A plastic fan wheel, 73 mm across, runs at 17,000 rpm on a steel motor shaft. It needs a core that joins the two and keeps the wheel true.

Take the shoulder of the shaft as datum. The shaft is 4 mm in diameter behind it. Ahead of it there is a plain end of 3.015 mm, 7.5 mm long. The shaft's tail stands 1.5 mm out of the motor's back, where an anvil can hold it. The wheel will be moulded round your part; its back plate lies 1.4 to 3 mm from the shoulder, and the mould needs 0.8 mm of bare metal at each end to close on. The air inlet round it is 26 mm wide.

The torque is 12 mN m, with peaks of 20. The wheel must neither turn nor creep along, and must always end at the same height. No loose key or screw, please: it would upset the balance. 50,000 a year.

A press fit needs a true, exact bore, which moulded plastic would not keep under lasting strain. Brass C360 turns fast and is finished in one chucking, so the outside runs true to the reamed bore.

The bore is 3 mm on a 3.015 mm shaft. Even if the contact pressure were only 20 MPa, with a friction of 0.1 the fit would carry about 0.19 N m, against 0.02 N m. At full interference the bore yields a little, which ductile brass stands. The hub is pressed on with the shaft's tail on an anvil, so that the motor's ball bearings carry none of the force.

The part is 7 mm long, so the shaft's end shows 0.5 mm beyond it. A 0.3 mm chamfer leads the shaft in, and still leaves a narrow ring of face to land on the shoulder and set the height.

Outside it is 6.5 mm in diameter and is knurled to carry torque into the plastic. The knurl stops 0.8 mm short of each end, where the mould closes on plain metal. A groove 1.5 mm wide and 0.5 mm deep at mid-length fills with plastic and stops creep along the shaft.

The part in CadQuery (millimetres):

```python
"""Impeller hub. Knurled, with a groove that the plastic fills; it is pressed on up to the shaft's shoulder.

The shoulder is at Z = 28, and the shaft's plain end points to -Z.
The knurl is not drawn; it leaves 0.8 mm plain at each end.
"""

import cadquery as cq

HUB_Z = 21
HUB_TOP = 28
HUB_D = 6.5
HUB_GROOVE = 1.5
FAN_END = 3

hole = FAN_END

r, middle, top = HUB_D / 2, (HUB_Z + HUB_TOP) / 2, HUB_TOP
groove = [
    (r, middle - HUB_GROOVE / 2),
    (r - 0.5, middle - HUB_GROOVE / 2),
    (r - 0.5, middle + HUB_GROOVE / 2),
    (r, middle + HUB_GROOVE / 2),
]
hub = (
    cq.Workplane("XZ")
    .polyline([
        (hole / 2, HUB_Z),
        (r, HUB_Z),
        *groove,
        (r, top),
        (hole / 2 + 0.3, top),
        (hole / 2, top - 0.3),
    ])
    .close()
    .revolve(360, (0, 0, 0), (0, 1, 0))
)

result = hub
```
